- Closes a full-height rear slot of a server, holds a plug-in card upright, grounds it and lets its cooling air out.
- Datums: heights from the card's finger edge, depths from the cover's outer face, sideways from the cover's centre line.
- Chassis (PCIe CEM): cover 18.42 wide, 0.86 sheet. Tongue 10.2 wide, tip at −15.16. Tab underside at +104.86, turned outward. Tab screw 5.08 out and 9.2 sideways, on the card's side.
- Card: 1.57 thick, near edge 1.9 in, back face 7.95 sideways. Two 3.2 holes, 9.7 in, at heights 9.35 and 63.25. Inside the chassis, nothing may stand more than 2.67 behind the card.
- Vent openings 3 across at most; as much open area as is practical.
- Load: a cable yank lifts the card with 31 N at the two holes.
- Indoor air up to 55 °C. 100,000 a year.

At this volume the bracket comes off a progressive die in DC01 steel. Nickel plating keeps the surface conductive for grounding. It is too slender to tumble, so it is brushed.

Two ears, 6.2 wide, fold in behind the card. The sheet alone would give an M3 thread only 1.7 pitches, so each hole is drawn into a 1 mm collar, for 3.7. Ear and collar stand 1.86 behind the card, inside the 2.67. If one ear took the whole 31 N, 8.3 mm from its bend, it would see 47 MPa.

The opposite edge folds into a stiffening flange, 2.2 deep and 4.5 over 37 mm of its length. Every bend has the same 0.5 inside radius, and reliefs beside the ears and flange keep the folds from tearing the plate.

The vents are 191 staggered holes of 1.9 with 0.6 webs, about 540 mm² open. The tab has an open-sided slot for the chassis screw and a notch in its outer end.

The model, in CadQuery:

```python
"""Tall bracket, lying on its outer face: x sideways from the centre line toward the card, y height from the card's finger edge, z depth inward."""

import cadquery as cq

SCREWS = [(7.8, 9.35), (7.8, 63.25)]
SHEET, BEND_R = 0.86, 0.5
PLATE_W, STAND_OFF = 18.42, 1.9
EDGE = PLATE_W / 2
INSET = 0.4
ROOT = EDGE - INSET - SHEET - BEND_R
RELIEF_W, RELIEF_R = 1.6, 0.45
TONGUE_W, TONGUE_TIP, TONGUE_ANGLE = 10.2, 5, 5
EAR_W, EAR_L = 6.2, 12.8
THREAD, COLLAR_H = 3, 1  # all the collar that the hole's metal gives: 3.7 pitches with the sheet
FLANGE_L, LIP_L, LIP_Y = 2.2, 4.5, (21.5, 58.8)
TAB_L, TAB_SLOT, TAB_NOTCH, TAB_STEP = 11.43, 4.42, 3.6, 2.54
VENT = 1.9
VENT_PITCH, VENT_ROW_0 = (1.6, 1.93), 6
TIP, SHOULDER, TOP = -15.16, -7.9, 104.86
FLANGE, TAB = (11.2, 79), (TAB_STEP - EDGE, EDGE + 3.17)
SCREW, NOTCH, VENT_Y = 5.08, 2.5, -4.2
VENTS = [[(1, 1), (13, 31), (43, 53)], [(2, 38), (44, 54)], [(1, 37), (43, 53)], [(0, 38), (44, 54)],
         [(1, 37), (43, 53)], [(0, 38), (44, 54)], [(1, 37), (43, 53)], [(2, 6), (10, 38), (46, 52)]]


def outline(corners):
    """A face through corners (x, y) or (x, y, radius)."""
    sketch = cq.Sketch().polygon([corner[:2] for corner in corners + corners[:1]])
    for x, y, radius in [corner for corner in corners if len(corner) == 3]:
        sketch.vertices(cq.NearestToPointSelector((x, y, 0))).fillet(radius).reset()
    return sketch


def mirrored(corners):
    """The other half of an outline that is symmetric about its y axis."""
    return [(-x, *rest) for x, *rest in reversed(corners)]


def make_flap(root, heading, angle, corners):
    """A bend with the flat beyond it, and that flat's frame."""
    root = cq.Location((*root, 0), (0, 0, 1), heading)
    pivot = SHEET + BEND_R if angle > 0 else -BEND_R
    frame = root * cq.Location((0, 0, pivot), (1, 0, 0), angle) * cq.Location((0, 0, -pivot))
    right, left = corners[0][0], corners[-1][0]
    bend = (
        cq.Workplane(cq.Plane(root * cq.Location(cq.Plane.XZ())))
        .polyline([(left, 0), (right, 0), (right, SHEET), (left, SHEET)])
        .close()
        .revolve(abs(angle), (0, pivot), (angle, pivot))
    )
    flat = cq.Workplane(cq.Plane(frame)).placeSketch(outline(corners)).extrude(SHEET)
    return bend.union(flat), frame


def relieved(low, high):
    """Corners of the plate's edge round a bend from y = low to high, with a relief at each end."""
    deep = ROOT - BEND_R
    return [(EDGE, low - RELIEF_W, 1), (deep, low - RELIEF_W, RELIEF_R), (deep, low, RELIEF_R), (ROOT, low),
            (ROOT, high), (deep, high, RELIEF_R), (deep, high + RELIEF_W, RELIEF_R), (EDGE, high + RELIEF_W, 1)]


def plate_corners():
    left, right = TAB
    top, half = TOP - BEND_R, TONGUE_W / 2
    foot = [(half, TIP + TONGUE_TIP), (half, SHOULDER, 1), (EDGE, SHOULDER + EDGE - half, 1)]
    ears = [corner for _, y in SCREWS for corner in relieved(y - EAR_W / 2, y + EAR_W / 2)]
    step = top - 4
    head = [(EDGE, step - right + EDGE, 1), (right, step, 1), (right, top), (left, top), (left, step, 1), (-EDGE, step - TAB_STEP, 1)]
    return foot + ears + head + mirrored(foot + relieved(*FLANGE))


def bracket_flaps():
    """Lower ear, upper ear, stiffening flange, top tab and the tongue's tip."""
    ear, flange, lip, tab = (length - SHEET - BEND_R for length in (EAR_L, FLANGE_L, LIP_L, TAB_L))
    ear_side = [(EAR_W / 2, 0), (EAR_W / 2, ear, 1.5)]
    tongue_side = [(TONGUE_W / 2, 0), (TONGUE_W / 2, TONGUE_TIP, 1.5)]
    (low, high), (lip_0, lip_1) = FLANGE, LIP_Y
    flange_corners = [(high, 0), (high, flange, RELIEF_R), (lip_1, flange, RELIEF_R), (lip_1, lip, 1.2),
                      (lip_0, lip, 1.2), (lip_0, flange, RELIEF_R), (low, flange, RELIEF_R), (low, 0)]
    left, right = TAB
    near, far = (SCREW - BEND_R + side * TAB_SLOT / 2 for side in (-1, 1))
    slot_end, notch_0, notch_1 = EDGE - TAB_SLOT / 2, NOTCH - TAB_NOTCH / 2, NOTCH + TAB_NOTCH / 2
    slot = [(right, near, RELIEF_R), (slot_end, near, 2.2), (slot_end, far, 2.2), (right, far, RELIEF_R)]
    end = [(right, tab, 1), (notch_1, tab, RELIEF_R), (notch_1, tab - 3, 1.7), (notch_0, tab - 3, 1.7), (notch_0, tab, RELIEF_R), (left, tab, 1)]
    tab_corners = [(right, 0), *slot, *end, (left, 0)]
    return [*[((ROOT, y), -90, 90, ear_side + mirrored(ear_side)) for _, y in SCREWS],
            ((-ROOT, 0), 90, 90, flange_corners),
            ((0, TOP - BEND_R), 0, -90, tab_corners),
            ((0, TIP + TONGUE_TIP), 180, -TONGUE_ANGLE, tongue_side + mirrored(tongue_side))]


def vent_places():
    return [(VENT_ROW_0 - row * VENT_PITCH[0], VENT_Y + column * VENT_PITCH[1])
            for row, runs in enumerate(VENTS) for first, last in runs for column in range(first, last + 1, 2)]


COLLAR_AT = STAND_OFF + SCREWS[0][0] - SHEET - BEND_R

part = (
    cq.Workplane("XY")
    .placeSketch(outline(plate_corners()))
    .extrude(SHEET)
    .pushPoints(vent_places())
    .circle(VENT / 2)
    .cutBlind(SHEET)
)

frames = []
for flap in bracket_flaps():
    body, frame = make_flap(*flap)
    part = part.union(body)
    frames.append(frame)

for ear in frames[:2]:
    seat = cq.Plane(ear * cq.Location((0, COLLAR_AT, SHEET)))
    collar = cq.Workplane(seat).circle((THREAD + SHEET) / 2).extrude(-(SHEET + COLLAR_H))
    bore = cq.Workplane(seat).circle(THREAD / 2).extrude(-(SHEET + COLLAR_H))
    part = part.union(collar).cut(bore)

result = part
```
